- Holds two live castings apart on a 12 kV outdoor fuse and carries them from an earthed clamp at its waist.
- Datum: centre of the lower end face. The upper end face lies at 306 mm; the latch accepts 301 to 307.5 mm.
- Each end takes a cemented steel stud: 10 mm shank, 21 mm head, 35 mm deep. A tightened nut pulls it with 7.5 kN.
- A flat 60 mm pad lies on each end face.
- The clamp is centred at 164 mm and is 28 mm high. It fits a 60 mm core, ±3%. Its 14 mm sleeve wraps the front on a 34 mm centreline radius and must not slide along the post.
- Surface path from either end to the clamp: at least 200 mm, in rain.
- In service the post leans 30° forward, toward the side that the sleeve wraps.
- Stay within 60 mm of the axis.
- 20,000 a year.

The path sets the form. Above the clamp there are only 128 mm of length, so sheds must add the rest. Sheds 94 mm across at 24 mm pitch add about 22 mm each; five give 128 + 110 = 238 mm. The longer lower half has six. Their tops slope 25° to shed rain and their undersides 8°. As the post leans 30°, the tops fall 55° at the front but tip 5° toward the core at the back; rain there runs round the core and leaves at the front.

Porcelain is turned as clay, glazed and fired. It strays 3%, so nothing fits closely: roots are rounded at 4.5 mm and the ends are ground to length.

A groove 3 mm deep round the waist seats the sleeve and stops the post sliding in its clamp. The sheds leave about 35 mm of plain core there for the 28 mm clamp.

Each cavity is 28 mm wide and 40 mm deep, which leaves cement all round the stud's head. Two ring grooves key the cement against pull, and four flutes key it against twist. At the grooves 14 mm of porcelain remains outside.

CAD program (CadQuery, mm):

```python
"""Insulator."""

from math import cos, radians, tan
import cadquery as cq

POST_L, CORE_R, SHED_R, SHED_PITCH = 306, 30, 47, 24
SHED_ROWS = [(14, 6), (192, 5)]  # height of the first shed, count
SHED_TIP_R, SHED_ROOT_R, SHED_TOP_ANGLE, SHED_UNDER_ANGLE = 4, 4.5, 25, 8
WAIST_Z = 164
CAVITY_D, CAVITY_L = 28, 40
KEY_R, KEY_DEPTHS, FLUTE_R, FLUTES = 2.5, (11, 23), 2, 4  # grooves and flutes key the cement against pull and twist
U_R = 34
SLEEVE_D = 14
WAIST_GROOVE_R = 7.5


def outline(corners):
    """A polygon with rounded corners."""
    points = [corner[:2] for corner in corners]
    shape = cq.Sketch().polygon([*points, points[0]])
    for x, y, radius in [corner for corner in corners if len(corner) == 3]:
        shape = shape.reset().vertices(cq.selectors.NearestToPointSelector((x, y, 0))).fillet(radius)
    return shape.reset()


def cavity():
    """The room for a stud's cement, down from an end of the porcelain."""
    room = cq.Workplane("XY").circle(CAVITY_D / 2).extrude(-CAVITY_L).faces("<Z").edges().fillet(SHED_ROOT_R)
    keys = (
        cq.Workplane("XZ")
        .pushPoints([(CAVITY_D / 2 - 0.5, -depth) for depth in KEY_DEPTHS])
        .circle(KEY_R)
        .revolve(360, (0, 0, 0), (0, 1, 0))
    )
    flutes = (
        cq.Workplane("XY")
        .polarArray(CAVITY_D / 2 - 0.5, 45, 360, FLUTES)
        .circle(FLUTE_R)
        .extrude(-KEY_DEPTHS[-1])
    )
    return room.union(keys).union(flutes)


def flank(angle):
    return SHED_TIP_R / cos(radians(angle)) + (SHED_R - SHED_TIP_R - CORE_R) * tan(radians(angle))


above, below = flank(SHED_TOP_ANGLE), flank(SHED_UNDER_ANGLE)
reach = (above + below) / (tan(radians(SHED_TOP_ANGLE)) + tan(radians(SHED_UNDER_ANGLE)))
shed = [(CORE_R, -below, SHED_ROOT_R), (CORE_R + reach, above - reach * tan(radians(SHED_TOP_ANGLE)), SHED_TIP_R),
        (CORE_R, above, SHED_ROOT_R)]
sheds = [(r, first + i * SHED_PITCH + z, radius) for first, count in SHED_ROWS for i in range(count) for r, z, radius in shed]
profile = (
    outline([(0, 0), (CORE_R, 0, 1), *sheds, (CORE_R, POST_L, 1), (0, POST_L)])
    .push([(U_R - SLEEVE_D / 2 + WAIST_GROOVE_R, WAIST_Z)])
    .circle(WAIST_GROOVE_R, mode="s")  # groove for the sleeve
    .reset()
)

result = (
    cq.Workplane("XZ")
    .placeSketch(profile)
    .revolve(360, (0, 0, 0), (0, 1, 0))
    .cut(cavity().translate((0, 0, POST_L)))
    .cut(cavity().rotate((0, 0, 0), (1, 0, 0), 180))
)
```
